Design the fixed internal gear of a small planetary drive that steers or drives a robot's wheel. Heights in mm are measured along the axis from the output bearing's outer face.

- Meshes with three planets: 36 teeth, module 0.8, 20°, on a 21.6 mm orbit radius, from 14.8 to 22.8. The sun has 18 teeth.
- In front: a seat of 80 bore and at least 96 outside that ends at 14.5. The bearing's split outer ring fills it from 0 to 13 and must be clamped endwise.
- Behind: a motor housing with an 80 bore and 96 outside, starting at 21.5. It must be centred on the bearing.
- Six M3 screws on an 88 circle pass from the front seat into the housing.
- Peak output torque 12 N m, in both directions; greased.
- 320 a year.

Sun and planets fix the tooth count: 18 + 2 x 36 = 90. Of the 12 N m at the output, the ring holds 12 x 90/108 = 10 N m. At the 36 mm pitch radius that is 278 N, or 93 N at each planet.

Such a load does not call for hardened teeth. I use 42CrMo4, already quenched and tempered, turn it and broach the teeth. Nothing is heated afterwards, so the thin ring stays round, and 320 a year share the price of the broach.

The ring also joins the drive. A 79.96 mm spigot on each end centres bearing seat and housing on the same piece. Between them a 96 mm flange, 6.8 mm thick, takes the six screws. The flange starts at 14.7, so 0.2 mm stays open in front of it and the screws' force goes into the bearing ring. About 3 mm of steel remains between tooth roots and spigots.

The model, in CadQuery:

```python
"""Ring gear."""

import math
import cadquery as cq

CLEAR = {2.5: 2.9, 3: 3.4, 4: 4.5, 5: 5.5, 6: 6.6, 8: 9}
PLAY = 0.04  # off a pilot or a bonded seat
NIP = 0.2  # under a flange, so that its screws clamp the bearing's split ring
LEAD = 0.4  # lead-in chamfer
BACKLASH = 0.06
MODULE = 0.8
PLANET_T = 36
RING_T = 90
DRIVE_D = 96
RING_PCD = 88
RING_Z = 14.5
FLANGE_Z = 21.5
RING = [(70.6, 13), (80 - PLAY, 13, LEAD), (80 - PLAY, RING_Z + NIP), (DRIVE_D, RING_Z + NIP, LEAD), (DRIVE_D, FLANGE_Z, LEAD), (80 - PLAY, FLANGE_Z), (80 - PLAY, 23, LEAD), (70.6, 23)]


def polar(r, degrees):
    return r * math.cos(math.radians(degrees)), r * math.sin(math.radians(degrees))


def chamfered(profile):
    """The corners (radius, z) of a turned section, with its chamfers."""
    corners = [cq.Vector(p[0] / 2, p[1]) for p in profile]
    points = []
    for k, (p, here) in enumerate(zip(profile, corners)):
        near = (corners[k - 1], corners[(k + 1) % len(corners)])
        points += [here + (n - here).normalized() * p[2] for n in near] if len(p) > 2 else [here]
    return [(p.x, p.y) for p in points]


def involute(module, teeth, tip, root, thinner, turn=0):
    """For each tooth of 20 degrees, four points up one flank and four down the other."""
    pitch, angle = module * teeth / 2, math.radians(20)
    base = pitch * math.cos(angle)
    unwound = lambda r: math.tan(math.acos(min(base / r, 1))) - math.acos(min(base / r, 1))
    half = lambda r: math.degrees((math.pi * module / 2 - thinner) / (2 * pitch) + unwound(pitch) - unwound(r))
    foot = max(base, root + 0.1 * module)
    radii = (root, foot, (foot + tip) / 2, tip)
    return [[polar(r, turn + 360 * k / teeth - half(r)) for r in radii] + [polar(r, turn + 360 * k / teeth + half(r)) for r in radii[::-1]] for k in range(teeth)]


def ring_teeth(module, teeth, planet_teeth):
    """Corners of the broach that cuts a ring gear."""
    flanks = involute(module, teeth, module * (teeth / 2 + 1.25), module * (teeth / 2 - 1), -BACKLASH, 180 / teeth * (1 - planet_teeth % 2))
    return [p[k] for p in flanks for k in (0, 2, 3, 4, 5, 7)]


profile = RING
teeth = ring_teeth(MODULE, RING_T, PLANET_T)
screws = [polar(RING_PCD / 2, 30 + 60 * k) for k in range(6)]
size = 3

broach = cq.Workplane("XY").polyline(teeth).close().extrude(profile[-1][1])
drills = cq.Workplane("XY").pushPoints(screws).circle(CLEAR[size] / 2).extrude(FLANGE_Z)

ring = (
    cq.Workplane("XZ")
    .polyline(chamfered(profile))
    .close()
    .revolve(360, (0, 0, 0), (0, 1, 0))
    .cut(broach)
    .cut(drills)
)

result = ring
```
